- Two of these close the flanks of a robot's forearm: one over a belt, one over a coil of thin leads. 600 are needed a year.
- Datum: wrist axis, in the plane of the casting's rim.
- Rim outline: a 48 mm radius about the datum, widening slowly to 101 mm across at its square rear end, 253 mm behind. The rim is 4 mm wide.
- M3 threads, 9 mm deep: one 44 mm ahead of the datum; pairs 45.5 mm to either side, at 136 and 246 mm behind it.
- Pulleys of 48 mm diameter at the datum and 120 mm behind it reach 22.4 mm out of the rim plane. The leads reach 17 mm.
- The two rims stand 104 mm apart, and the closed forearm, held square to it, must pass a 180 mm door.
- Handling knocks; indoor dust.

Depth is the tight dimension here. The pulleys need 22.4 mm, and the door allows (180 − 104) / 2 = 38 mm a side. I take 26 mm: a 2.5 mm wall leaves 1.1 mm over the pulleys, and the forearm measures 156 mm.

It is moulded in ABS, symmetrical about its long axis, so both flanks use the same piece.

The five screws seat high, 22.5 mm above the rim, on slender bosses that reach down to it. Deep recesses instead would take room from the belt and the leads. The two rear bosses run into the end wall as well.

The screws lie up to 290 mm apart, where a scatter of 0.1% in shrinkage moves a hole by 0.3 mm. The holes are therefore 3.6 mm for M3 rather than 3.4.

CAD program (build123d, mm):

```python
"""Forearm cover. The rim's plane is z = 0, with z outward; x runs forward, and the datum, the wrist axis, stands at x = 445, y = 0."""

import math
from build123d import *

FOREARM = 445
DRAFT = 1
COVER_WALL = 2.5
SLOPE = math.tan(math.radians(DRAFT))
CLEARANCE = {3: 3.4, 4: 4.5, 5: 5.5, 6: 6.6, 10: 11}
WIDE_CLEARANCE = {3: 3.6}  # ISO 273 coarse, where the shrinkage of a long moulding scatters its holes
CAP_HEAD = {3: (5.5, 2.5), 4: (7, 3), 5: (8.5, 4), 6: (10, 5), 8: (13, 6), 10: (16, 8)}  # ISO 4762: across, key
J4_X = 91
NECK = ((J4_X, 88, 86, 26), (132, 94, 90, 20), (174, 104, 97, 11))  # x, width, height, corner
NECK_END = NECK[-1][0]
FORK_OUT = 52
FORE_COVER_Y = 78
FORK_HALF = 50.5
FORK_R = 48
FORE_COVER_X = 192
FORE_SCREW_X = (199, 309)
LOW = (Align.CENTER, Align.CENTER, Align.MIN)


def up(z):
    return Pos(0, 0, z)


def touch(point, centre, r, side):
    """Where a line from the point touches the circle."""
    away = Vector(point) - Vector(centre)
    return Vector(centre) + away.normalized().rotate(Axis.Z, side * math.degrees(math.acos(r / away.length))) * r


FORE_COVER_HOLES = [Pos(x, s * (FORK_HALF - 5)) * Rot(0, 0, s * 90) for x in FORE_SCREW_X for s in (-1, 1)] + [Pos(FOREARM + FORK_R - 4, 0)]


def fork_outline(rear, grow=0.0):
    """The forearm's fork and its covers as seen from the side."""
    nose = touch((NECK_END, FORK_HALF + grow), (FOREARM, 0), FORK_R + grow, -1)
    half = FORK_HALF + grow + (nose.Y - FORK_HALF - grow) * (rear - NECK_END) / (nose.X - NECK_END)
    with BuildSketch() as outline:
        with BuildLine():
            Polyline(nose, (rear, half), (rear, -half), (nose.X, -nose.Y))
            ThreePointArc((nose.X, -nose.Y), (FOREARM + FORK_R + grow, 0), nose)
        make_face()
    return outline.sketch


def fore_cover_outline(grow=0.0):
    with BuildSketch() as outline:
        add(fork_outline(FORE_COVER_X - grow, grow))
        fillet(outline.vertices().group_by(Axis.X)[0], max(5 + grow, 3))
    return outline.sketch


def recess(d, depth, draft=2, root=0):
    """A screw's recess along z, open toward x; root: the fillet round its floor."""
    with BuildPart() as tool:
        with BuildSketch():
            with Locations((8, 0)):
                SlotCenterToCenter(16, d)
        extrude(amount=depth, taper=-draft)
        if root:
            fillet(tool.faces().sort_by(Axis.Z)[0].edges(), root)
    return tool.part


def side_cover_shape(outline, depth, screws, m, inset):
    seat, head = depth - m - 0.5, CAP_HEAD[m][0] + 1
    with BuildPart() as body:
        extrude(outline(-inset), depth - inset, taper=2)
        fillet(body.faces().sort_by(Axis.Z)[-1].edges(), 4 - inset)
        with Locations(*screws):
            if inset:
                add(up(-1) * recess(CLEARANCE[m] + 3.4, depth, 1), mode=Mode.SUBTRACT)
                add(up(seat - 2) * recess(head + 3.6, depth), mode=Mode.SUBTRACT)
            else:
                add(up(seat) * recess(head, depth), mode=Mode.SUBTRACT)
    return body.part


def screw_holes(places, m, depth, series=CLEARANCE):
    with Locations(*places):
        Cone(series[m] / 2 + depth * SLOPE / 2, series[m] / 2, depth, align=LOW, mode=Mode.SUBTRACT)


FORE_COVER_H = FORE_COVER_Y - FORK_OUT


def forearm_cover_shape(inset):
    """Inside, the two rear bosses run into the end wall."""
    corner_bosses = [Pos(p.position) * Rot(0, 0, 180) for p in FORE_COVER_HOLES[:2]] if inset else []
    return side_cover_shape(fore_cover_outline, FORE_COVER_H, FORE_COVER_HOLES + corner_bosses, 3, inset)


with BuildPart() as cover:
    add(forearm_cover_shape(0))
    add(forearm_cover_shape(COVER_WALL), mode=Mode.SUBTRACT)
    screw_holes(FORE_COVER_HOLES, 3, FORE_COVER_H - 3.5, WIDE_CLEARANCE)

result = cover.part
```
